This part hangs a spreader beam from the hoist. It stands at the middle of the beam, between the flat backs of two steel channels that are 19.05 mm apart and 76.2 mm deep. Taking the channels' underside as zero, its lower edge sits at 6.35 mm.

The hoist hook goes through it from the side. Hooks are up to 40 mm thick and 105 mm from underside to tip, with a mouth of at least 25 mm and 50 mm clear above the seat. The hook must clear the channels' tops and settle at the middle of the beam. Its seat may be no higher than 270 mm.

It carries 4,740 N, with a factor of 3 on yield. Other rigging hangs in the gap, so stay within 350 mm of the middle each way. It is used indoors, and we build 1,000 a year.

The gap fixes the thickness at 19.05 mm, which also enters the 25 mm mouth. I use mild steel S235 plate, laser cut with the slot first, since every feature is a through cut.

The slot is 76.2 x 127 mm with round ends. Across a 40 mm hook it still gives 115 mm of height for the 105 mm needed. Its round top centres the hook, and its lower end is 32 mm above the channels. The hook's seat is at 235 mm.

Above the slot are 38.1 mm of metal, inside the 50 mm available. As a simple beam over the slot's width, this bridge sees 4,740 x 76.2 / 4 / 4,609 = 20 MPa, against 75 MPa allowed at this thickness. The outer top is a 76.2 mm radius concentric with the slot's end, so the metal stays even round the hook.

Straight edges slope down from there to a foot 451 mm wide, which gives long welds along the channels. The raised lower edge leaves a corner for a weld underneath.

The model, in OpenSCAD:

```openscad
// Bail plate. Its lower edge is at y = 0, which is 6.35 mm above the channels' underside.

$fn = 96;

INCH = 25.4;
GAP = 3 / 4 * INCH;
PLATE_WIDTH = 17.75 * INCH;
PLATE_HEIGHT = 10.5 * INCH;  // its foot runs down between the webs
PLATE_SIDE = 3.75 * INCH;  // the upright edges
PLATE_TOP_R = 3 * INCH;
PLATE_TOP_CENTRE = PLATE_HEIGHT - PLATE_TOP_R;
SLOT_WIDTH = 3 * INCH;
SLOT_LENGTH = 5 * INCH;
SLOT_BRIDGE = 1.5 * INCH;  // metal above the slot
SLOT_CENTRE = PLATE_HEIGHT - SLOT_BRIDGE - SLOT_LENGTH / 2;

// The sloping edges rise from the upright sides and run into the round top.
module outline() {
    hull() {
        translate([-PLATE_WIDTH / 2, 0])
            square([PLATE_WIDTH, PLATE_SIDE]);
        translate([0, PLATE_TOP_CENTRE])
            circle(r = PLATE_TOP_R, $fn = 192);
    }
}

module slot() {
    hull()
        for (side = [-1, 1])
            translate([0, SLOT_CENTRE + side * (SLOT_LENGTH - SLOT_WIDTH) / 2])
                circle(d = SLOT_WIDTH);
}

module plate() {
    linear_extrude(height = GAP)
        difference() {
            outline();
            slot();
        }
}

plate();
```
